- Joins a planetary gearbox to a 60 mm servo motor, round the turning shaft clamp.
- Datum: the motor-side face z = 0; the gearbox's rear ring meets the far face at z = 18.
- Motor side: a centring ring of 49.97 mm enters 3.5 mm deep and is clamped there. Four M4 screws on a 70 mm circle at 45° reach z = 8.5.
- Gearbox side: a 39.97 mm spigot enters 1.5 mm. Four M3 x 25 on a 52 mm circle at 0°, 90°, 180° and 270°, heads 3 mm high on the motor side, pass through 7.5 mm of ring into threads 8.5 mm deep.
- Clamp collar: 34 mm across, z = 7 to 16. Its screw lies parallel to y at x = -11.5, z = 11.5 and needs a 3 mm hex key from +y. That opening takes a 7 mm plug.
- Torque 3.82 N m; IP54; 5,000 a year.

The M4 screws on a 70 mm circle need corners, so I start from 60 mm square 6061 bar, saw it, and turn the corners to 80 mm and both registers true. No casting tool is needed.

The recess is 50 mm across and 3.5 mm deep. A 40 mm bore takes the gearbox's spigot and clears the collar by 3 mm all round.

The M3 heads share the motor side with the centring ring, and their counterbores cut into the edge of the recess. I seat them at z = 7, so a 3 mm head ends 0.5 mm below the recess floor and the ring passes over it. The M3 x 25 then has 6.5 mm of thread beyond the rear ring.

The M4 threads are 10 mm deep for screws that reach 8.5 mm, more than two diameters in aluminium. A 5.5 mm hole lets the hex key in, and its outer 5.5 mm is opened to 7 mm for the plug.

The part in CadQuery (millimetres):

```python
"""Adapter."""

from math import radians, tan
import cadquery as cq

EDGE, LEAD_IN = 0.3, 0.5
PITCH = {2.5: 0.45, 3: 0.5, 4: 0.7, 5: 0.8, 12: 1.5, 15: 0.75}
TAP_DRILL = {2.5: 2.05, 3: 2.5, 4: 3.3, 5: 4.2, 12: 10.5, 15: 14.25}
CLEARANCE = {2.5: 2.9, 3: 3.4, 4: 4.5}
DRILL_POINT = 140
M3_COUNTERBORE = 6
FRAME = 60
CORNER_D = 80
PILOT_D = 50
MOUNT_PCD = 70
ADAPTER_L, ADAPTER_CHAMFER, ACCESS_D, ACCESS_Z, CLAMP_OFFSET = 18, 2, 7, 11.5, 11.5
BOLT_PCD = 52
RECESS_DEPTH = 3.5
ADAPTER_BORE = 40
MOUNT_THREAD = 10
ADAPTER_SEAT = 7
PLUG_DEPTH = 5.5
KEY_HOLE = 5.5


def drill_tip(d):
    return d / 2 / tan(radians(DRILL_POINT / 2))


def drill_depth(m, thread):
    return thread + 3 * PITCH[m]


def blind_thread(m, thread):
    """A blind tapped hole, from z = 0 down."""
    core, depth = TAP_DRILL[m], drill_depth(m, thread)
    return (
        cq.Workplane("XZ")
        .polyline([
            (0, -depth - drill_tip(core)),
            (core / 2, -depth),
            (core / 2, -thread),
            (m / 2, -thread),
            (m / 2, 0),
            (0, 0),
        ])
        .close()
        .revolve(360, (0, 0), (0, 1))
    )


ring = (
    cq.Workplane("XZ")
    .polyline([
        (PILOT_D / 2 + LEAD_IN, 0),
        (CORNER_D / 2, 0),
        (CORNER_D / 2, ADAPTER_L - ADAPTER_CHAMFER),
        (CORNER_D / 2 - ADAPTER_CHAMFER, ADAPTER_L),
        (ADAPTER_BORE / 2 + EDGE, ADAPTER_L),
        (ADAPTER_BORE / 2, ADAPTER_L - EDGE),
        (ADAPTER_BORE / 2, RECESS_DEPTH),
        (PILOT_D / 2, RECESS_DEPTH),
        (PILOT_D / 2, LEAD_IN),
    ])
    .close()
    .revolve(360, (0, 0), (0, 1))
)

mount_thread = blind_thread(4, MOUNT_THREAD).rotate((0, 0, 0), (1, 0, 0), 180).val()
mount_threads = (
    cq.Workplane("XY")
    .polarArray(MOUNT_PCD / 2, 45, 360, 4)
    .eachpoint(lambda loc: mount_thread.moved(loc))
)

adapter = (
    cq.Workplane("XY")
    .rect(FRAME, FRAME)
    .extrude(ADAPTER_L)
    .intersect(ring)
    .cut(mount_threads)
)

# gear screws, their heads seated from the z = 0 side
adapter = (
    adapter.copyWorkplane(cq.Workplane("YX"))
    .polarArray(BOLT_PCD / 2, 0, 360, 4)
    .cboreHole(CLEARANCE[3], M3_COUNTERBORE, ADAPTER_SEAT)
)

adapter = (
    adapter.copyWorkplane(cq.Workplane("ZX", origin=(-CLAMP_OFFSET, FRAME / 2, ACCESS_Z)))
    .pushPoints([(0, 0)])
    .hole(KEY_HOLE, FRAME / 3)  # for the key to the clamp screw
    .pushPoints([(0, 0)])
    .cskHole(ACCESS_D, ACCESS_D + 2 * EDGE, 90, PLUG_DEPTH)  # the plug stops short of its floor, with its rim on the face
)

result = adapter
```
